We need 2,400 housings a year for a vane oil pump that sits in a vacuum pump's oil bath (12 to 80 °C), carries the shaft's tail and delivers 2.3 L/min at 1,440 rpm, relieved at 2.4 bar. With x and y in mm from the shaft's axis, seen from the cover, the clockwise 24.96 × 17.9 mm journal loads it with up to 150 N and carries two sprung blades, 11 mm high and 5.92 mm thick and long; the end plate in front has M5 threads at (±31, 24) and (±23, −48), 6 mm dowel holes at (10, −68) and (0, 53), an oil inlet at (−6, −68) and a 35 mm seal pocket that must drain. The flat cover behind holds a 24 × 0.5 mm strainer behind a 20 mm window at (24, −26) and a 6 mm relief ball's spring, 9.1 mm long at 2.3 N, round a 4 mm outlet to the bath at (−27, −5); stay clear of 16 mm washers at (±49, 66) and (±40, −60).

Chamber, bearing, valve and oil ways share one piece, so I sand cast it in iron, which also serves as the bearing. Chamber, bearing and dowel holes are cut in one set-up, and the faces are ground.

The chamber is 29.1 mm in bore, 6 mm deep and 2 mm below the shaft. At the top that leaves (29.1 − 24.96) / 2 − 2 = 0.07 mm, which parts suction from delivery. Each blade sweeps about 135 mm²: 135 × 6 × 2 × 1,440 ≈ 2.3 L/min. Both ports open above the shaft's axis, so the blades seal over the lower half turn.

The bearing keeps 12 mm: 150 / (25 × 12) = 0.5 MPa, which oiled iron carries without a bush.

The relief seat is 3.5 mm: 2.3 N / 9.6 mm² ≈ 2.4 bar. The ball's pocket takes 13.2 mm of the 18 mm thickness and the delivery groove 3 mm, which leaves 1.8 mm for the seat. A shallow groove in the front face drains the seal's pocket.

The model, in FreeCAD:

```python
"""Oil pump housing."""

import FreeCAD as App
import Part
from FreeCAD import Vector
from math import radians, sin, sqrt, tan

SIDES = (1, -1)


def pairs(*places):
    """Each place and its mirror image across the pump's middle."""
    return [(s * x, y) for x, y in places for s in SIDES]


BEARING_D = 25
HOUSING_L = 18
STACK_BOTTOM = -76
TAIL_DOWELS = [(10, -68), (0, 53)]
DOWEL_D = 6
OIL_BORE = 29.1
OIL_OFFSET = 2
OIL_DEPTH = 6
HOUSING_OUTLINE, HOUSING_SCREWS = [(18, STACK_BOTTOM), (40, -38), (40, 30), (8, 61)], pairs((31, 24), (23, -48))
(SUCTION, DELIVERY), OIL_PORTS, OIL_PORT_W = pairs((20, 14)), pairs((9.5, 5.5)), 14  # the blades seal over the half turn between the ports
STRAINER_AT = (24, -26)
STRAINER_D = 24
STRAINER_T = 0.5
STRAINER_WINDOW = 20
RELIEF = (-27, -5)
DISTRIBUTOR = (-6, -68)
RELIEF_SEAT = 3.5
BALL_D = 6
BALL_DEPTH = 10.8
CORNER_R = 8
DRAFT = 1.5
THROUGH = HOUSING_L + 1


def drill(places, d, depth):
    """Cutters for round holes, sunk from the top face."""
    return [Part.makeCylinder(d / 2, depth + 1, Vector(x, y, HOUSING_L - depth)) for x, y in places]


def channel(start, end, width, face, depth):
    """Cutter for a round-ended slot in the end face at z = face."""
    a, b = Vector(*start, face - depth), Vector(*end, face - depth)
    along = (b - a).normalize() * (width / 2)
    side = Vector(-along.y, along.x, 0)
    outline = Part.Wire([
        Part.LineSegment(a - side, b - side).toShape(),
        Part.Arc(b - side, b + along, b + side).toShape(),
        Part.LineSegment(b + side, a + side).toShape(),
        Part.Arc(a + side, a - along, a - side).toShape(),
    ])
    return Part.Face(outline).extrude(Vector(0, 0, 2 * depth))


def symmetric(right):
    return [*right, *[(-x, y) for x, y in right[::-1]]]


CHANNELS = [
    (OIL_PORTS[0], SUCTION, OIL_PORT_W, HOUSING_L, 4),  # Suction port
    (OIL_PORTS[1], DELIVERY, OIL_PORT_W, HOUSING_L, 4),  # Delivery port
    (STRAINER_AT, (STRAINER_AT[0], 10), 10, HOUSING_L, 4),  # From the strainer
    (DELIVERY, RELIEF, 6, 0, 3),  # To the relief valve
    (RELIEF, DISTRIBUTOR, 6, 0, 3),  # To the distributor
    ((10, 12), (34, 44), 3, 0, 1.5),  # From the tail seal to the bath
]
HOUSING_HOLES = [  # chamber, tail bearing and dowel holes are cut in one set-up
    ([*HOUSING_SCREWS, DELIVERY], 5.5, THROUGH),  # Screws and delivery
    (TAIL_DOWELS, DOWEL_D, THROUGH),  # Dowels
    ([(0, -OIL_OFFSET)], OIL_BORE, OIL_DEPTH),  # Pump chamber
    ([(0, 0)], BEARING_D, THROUGH),  # Plain bearing
    ([STRAINER_AT], STRAINER_D + 0.3, STRAINER_T),  # Seat of the strainer
    ([STRAINER_AT], STRAINER_WINDOW - 0.5, 4),  # Room behind the strainer
    ([RELIEF], RELIEF_SEAT, THROUGH),  # Relief seat
    ([RELIEF], 7.5, BALL_DEPTH + sqrt(BALL_D**2 - RELIEF_SEAT**2) / 2),  # Relief pocket
]


def housing_outline(z, inset=0):
    """The outline with its rounded corners at height z, drawn in by inset."""
    corners = [Vector(x, y, z) for x, y in symmetric(HOUSING_OUTLINE)]
    r = CORNER_R - inset
    arcs = []
    for i, p in enumerate(corners):
        u = (corners[i - 1] - p).normalize()
        v = (corners[(i + 1) % len(corners)] - p).normalize()
        half = u.getAngle(v) / 2
        inward = (u + v).normalize()
        centre = p + inward * (CORNER_R / sin(half))
        run = CORNER_R / tan(half)
        first = centre + (p + u * run - centre) * (r / CORNER_R)
        last = centre + (p + v * run - centre) * (r / CORNER_R)
        arcs.append((first, centre - inward * r, last))
    edges = []
    for i, arc in enumerate(arcs):
        edges.append(Part.Arc(*arc).toShape())
        edges.append(Part.LineSegment(arc[2], arcs[(i + 1) % len(arcs)][0]).toShape())
    return Part.Wire(edges)


def housing_casting():
    """The casting, drafted both ways from its middle."""
    inset = HOUSING_L / 2 * tan(radians(DRAFT))
    sections = [housing_outline(0, inset), housing_outline(HOUSING_L / 2), housing_outline(HOUSING_L, inset)]
    return Part.makeLoft(sections, True, True)


part = housing_casting()
for hole in HOUSING_HOLES:
    part = part.cut(drill(*hole))
for slot in CHANNELS:
    part = part.cut(channel(*slot))

result = part.removeSplitter()
Part.show(result)
```
